Two fork tines of a pallet crane must extend in step. One gearmotor drives both through this shaft.

Positions along the shaft, from the middle of the first pinion's teeth:
- Pinions at 0 and 370 mm, bore 30 mm. Hubs run from 45 mm before to 10.5 mm after each position; keys 8 × 7 × 50 mm are centred 17 mm before it.
- Self-aligning bearings, bore 30 mm, at 41, 411 and 630 mm, held by set screws.
- Encoder with a 30 mm hollow shaft, from 542 to 598 mm.
- Gearmotor with a 30 mm hollow shaft, from 660 to 790 mm; key 8 × 7 × 90 mm, centred at 725 mm.

Peak torque is 320 N m, reversing, split between the pinions. Both pinions' teeth must stand at the same angle. Everything is threaded on from the ends. 20 a year.

Every bore is 30 mm, so the shaft is one diameter from end to end. That allows ground, hardened shaft bar, bought to size: saw it to 844 mm, chamfer the ends by 1 mm and mill three keyways. Shoulders would need turning, and would stop the bearings and pinions from sliding through.

At 320 N m the plain shaft sees 16 × 320,000/(π × 30³) = 60 MPa in torsion. At a keyway, counting only the 26 mm left under it, the figure is 93 MPa.

The keyways are 4 mm deep with round ends. The pinions' are 58 mm long, so that square-ended 50 mm keys lie fully in the straight part. The gearmotor's key bears on its hub with 21,300/(3 × 82) = 87 MPa.

All three keyways lie in one line. They are milled in one clamping, and both pinions therefore stand at the same angle. The shaft ends flush with the gearmotor, and 9 mm beyond the first pinion's hub.

The part in CadQuery (millimetres):

```python
"""Fork shaft, along Z. The middle of the first pinion's teeth is at z = 1385, and the gearmotor lies toward +Z."""

import cadquery as cq

KEY_WIDTH, KEY_HEIGHT, KEY_SHAFT = 8, 7, 4  # DIN 6885, with the depth of the shaft's keyway
FORK_KEY_LENGTH, PINION_KEY_LENGTH = 90, 50
FORK_SHAFT_D = 30
FORK_DRIVE_LENGTH = 130
FORK_X = 1570
TINE_PITCH = 370
TINES = (FORK_X - TINE_PITCH / 2, FORK_X + TINE_PITCH / 2)
FORK_DRIVE_X = 2110
PINION_KEY_X = -17
FORK_SHAFT = (TINES[0] - 54, FORK_DRIVE_X + FORK_DRIVE_LENGTH / 2)


def key_seat(length, shaft_d, z):
    """A keyway with round ends in the +X side of a shaft along Z."""
    return (
        cq.Workplane("YZ", origin=(shaft_d / 2 - KEY_SHAFT, 0, z))
        .slot2D(length, KEY_WIDTH, 90)
        .extrude(KEY_HEIGHT)
    )


shaft = (
    cq.Workplane("XY", origin=(0, 0, FORK_SHAFT[0]))
    .circle(FORK_SHAFT_D / 2)
    .extrude(FORK_SHAFT[1] - FORK_SHAFT[0])
    .edges("%CIRCLE")
    .chamfer(1)
    .cut(key_seat(FORK_KEY_LENGTH, FORK_SHAFT_D, FORK_DRIVE_X))
)
for x in TINES:
    shaft = shaft.cut(key_seat(PINION_KEY_LENGTH + KEY_WIDTH, FORK_SHAFT_D, x + PINION_KEY_X))

result = shaft
```
